The plug end of our drive's cast base has a raised rim that gets scraped in trays and fixtures. Design a guard that covers the rim's wall there and the edge of its paint.

Heights are from the drive's cover face. The paint begins at 0.6 mm. Below that is a bare band with a weld at 0.2 mm, which must stay open. Cast pads stick out from 5.0 mm up. The rim's end is straight for 88 mm between corners. At each corner it turns into a bevel that runs back at 30° to the drive's sides for 13.5 mm, to the next corner. All corners are rounded at 6 mm. The wall leans by 1.5°.

Outward there are 3.7 mm free at the straight end; along the bevels this shrinks to almost nothing at the drive's sides. The guard goes on after welding and carries no load beyond rubbing. Quantity: 5 million a year.

Rubbing is the only load, so a stuck-on foil strip is enough. I use half-hard aluminium 1050-H14, 0.15 mm thick, which takes a set round the 6 mm corners. Its adhesive holds what little springs back, and takes up the wall's slight lean.

The strip is 4.4 mm wide and runs from 0.5 to 4.9 mm. It covers the paint's edge at 0.6 mm by 0.1 mm, stays 0.3 mm clear of the weld and ends 0.1 mm short of the cast pads.

It wraps both corners and runs 11.5 mm along each bevel. That is 2 mm short of the next corner, whose rounding takes up the last 1.6 mm, so both ends stick to flat wall. The ends' corners are rounded at 1.8 mm, because a square corner of foil is the first place to lift when something rubs along it.

The model, in CadQuery:

```python
"""Rear edge guard. A foil strip stuck round one end of the weld rib.

z = 0 is the strip's lower edge, 0.5 mm from the drive's cover face, and z points away from that face.
x = 0 is the strip's inner face at the rib's straight end."""

from math import asin, cos, degrees, hypot, radians, sin, tan
import cadquery as cq


def polar(r, angle, about=(0, 0), aside=0):
    """The point r along a ray, and so far aside of it."""
    c, s = cos(radians(angle)), sin(radians(angle))
    return about[0] + r * c - aside * s, about[1] + r * s + aside * c


def both_sides(points):
    """An outline that is symmetric about x, from its +y half."""
    return points + [(x, -y) for x, y in reversed(points)]


WIDTH = 101.6
SIDE = WIDTH / 2
RIB = both_sides([(-72.8, 34), (-56, SIDE), (58, SIDE), (69.7, 44)])
RIB_R = 6
GUARD_T, GUARD_W, GUARD_R = 0.15, 4.4, 1.8


def guard_path(end):
    """The rib's end, and a leg along each of its bevels."""
    (x, y), (bx, by) = (RIB[3], RIB[2]) if end > 0 else (RIB[0], RIB[1])
    length = hypot(bx - x, by - y)
    angle = degrees(asin((by - y) / length))
    return abs(x), y, angle, length - 2


end = 1

x, y, angle, leg = guard_path(end)
tip = polar(leg, 180 - angle, (0, y))
outer_tip = polar(leg, 180 - angle, (0, y), -GUARD_T)

# The bend between the end and the bevel
turn = 90 - angle
bend = (-RIB_R, y - RIB_R * tan(radians(turn / 2)))
outer_r = RIB_R + GUARD_T

# One half, with its tip rounded, then mirrored
guard = (
    cq.Workplane("XY")
    .moveTo(0, 0)
    .lineTo(0, bend[1])
    .threePointArc(polar(RIB_R, turn / 2, bend), polar(RIB_R, turn, bend))
    .lineTo(*tip)
    .lineTo(*outer_tip)
    .lineTo(*polar(outer_r, turn, bend))
    .threePointArc(polar(outer_r, turn / 2, bend), (GUARD_T, bend[1]))
    .lineTo(GUARD_T, 0)
    .close()
    .extrude(GUARD_W)
    .edges()
    .filter(lambda e: abs(e.Length() - GUARD_T) < 0.01 and e.Center().x < tip[0] + 1)
    .fillet(GUARD_R)
    .mirror("XZ", union=True)
)

result = guard
```
